Behind the front of a soldering oven lie the pump and a hand valve that lets the chamber's pressure down. Two doors cover them; this is the left one, seen from the front. Heights are from the lower edge of the opening, widths from its left edge.

- The opening is 900 x 560 mm. Gaps of 3 mm are wanted round the doors and between them.
- A ledge 15 mm wide runs round the opening, 12 mm behind the wall's face. It stops the door, which then lies flush.
- Two lift-off hinges have their axis at 1.5, 5 mm in front of the face, at heights 90 and 470. The door swings 187.5°.
- A quarter-turn latch with an M22 neck sits at 405 wide, 522 high. Its tongue reaches 33 mm up, behind the ledge.
- A safety switch's plunger presses on the inside of the closed door.
- The cabinet holds 230 V gear. An earth strap joins the front wall to an M6 stud on the inside of the door, at 55 wide, 377 high.
- It is opened by hand, indoors. 30 a year.

The door is opened by hand to reach the pump, so it should be light and shut without adjustment. I make it a shallow pan of 1.5 mm DC01, cut by laser, folded on all four sides and powder coated. It weighs about 3.2 kg, and pulls on each hinge with 31 N x 224 / 380 = 18 N.

The opening less three gaps, shared by two doors, gives a width of 445.5 mm; the height is 554 mm. The edges are folded back to a depth of 12 mm, the same as the ledge's. They stiffen the sheet and also serve as the stop: when they touch the ledge, the face is flush and the switch is pressed.

The latch has a 22.5 mm hole, 35 mm below the door's top edge. From there its 33 mm tongue laps the ledge by 10 mm. The hinges' halves are welded to the face, so no screws come loose. The earth stud is welded to the inside, and its foot is masked from the coat, which would insulate it.

CAD program (FreeCAD, mm):

```python
"""Left door, about the middle of its face: x to the right, y up, z outward.

SILL and LATCH_Z are heights from the floor; LATCH_X is measured from the opening's middle.
"""

import math

import FreeCAD as App
import Part
from FreeCAD import Vector

Z = Vector(0, 0, 1)
RECESS_W = 900
RECESS_DEEP = 12
SILL = 193
TALL_RECESS = 560  # height of the opening
TALL_MID = SILL + TALL_RECESS / 2
PANEL_T = 1.5
DOOR_GAP = 3
DOOR_W, DOOR_H = RECESS_W / 2 - 1.5 * DOOR_GAP, TALL_RECESS - 2 * DOOR_GAP
DOOR_X = (DOOR_W + DOOR_GAP) / 2
LATCH_X = 45
LATCH_Z = 715


def channel(wide, deep, thick, radius, length):
    """A U along y whose back lies outside at 0 and whose legs hang down, with one inside radius."""
    half = wide / 2
    outer = radius + thick
    bend = half - outer

    def at(x, z):
        return Vector(x, -length / 2, z)

    def line(a, b):
        return Part.LineSegment(at(*a), at(*b)).toShape()

    def arc(a, b, side, r):
        reach = r * math.sqrt(0.5)
        middle = at(side * (bend + reach), reach - outer)
        return Part.Arc(at(*a), middle, at(*b)).toShape()

    inside = half - thick
    section = Part.Wire([
        line((-half, -deep), (-half, -outer)),
        arc((-half, -outer), (-bend, 0), -1, outer),
        line((-bend, 0), (bend, 0)),
        arc((bend, 0), (half, -outer), 1, outer),
        line((half, -outer), (half, -deep)),
        line((half, -deep), (inside, -deep)),
        line((inside, -deep), (inside, -outer)),
        arc((inside, -outer), (bend, -thick), 1, radius),
        line((bend, -thick), (-bend, -thick)),
        arc((-bend, -thick), (-inside, -outer), -1, radius),
        line((-inside, -outer), (-inside, -deep)),
        line((-inside, -deep), (-half, -deep)),
    ])
    return Part.Face(section).extrude(Vector(0, length, 0))


def pan(long, wide, deep, thick, radius):
    """A sheet with its face at z = 0 and four edges folded down."""
    along_y = channel(long, deep, thick, radius, wide - 2 * (radius + thick))
    along_x = channel(wide, deep, thick, radius, long - 2 * (radius + thick))
    along_x = along_x.rotated(Vector(0, 0, 0), Z, 90)
    return along_y.fuse(along_x).removeSplitter()


side = -1

sheet = pan(DOOR_W, DOOR_H, RECESS_DEEP, PANEL_T, PANEL_T)
latch = Vector(side * (LATCH_X - DOOR_X), LATCH_Z - TALL_MID, 0)
sheet = sheet.cut(Part.makeCylinder(22.5 / 2, PANEL_T, latch, -Z))

result = sheet
Part.show(result)
```
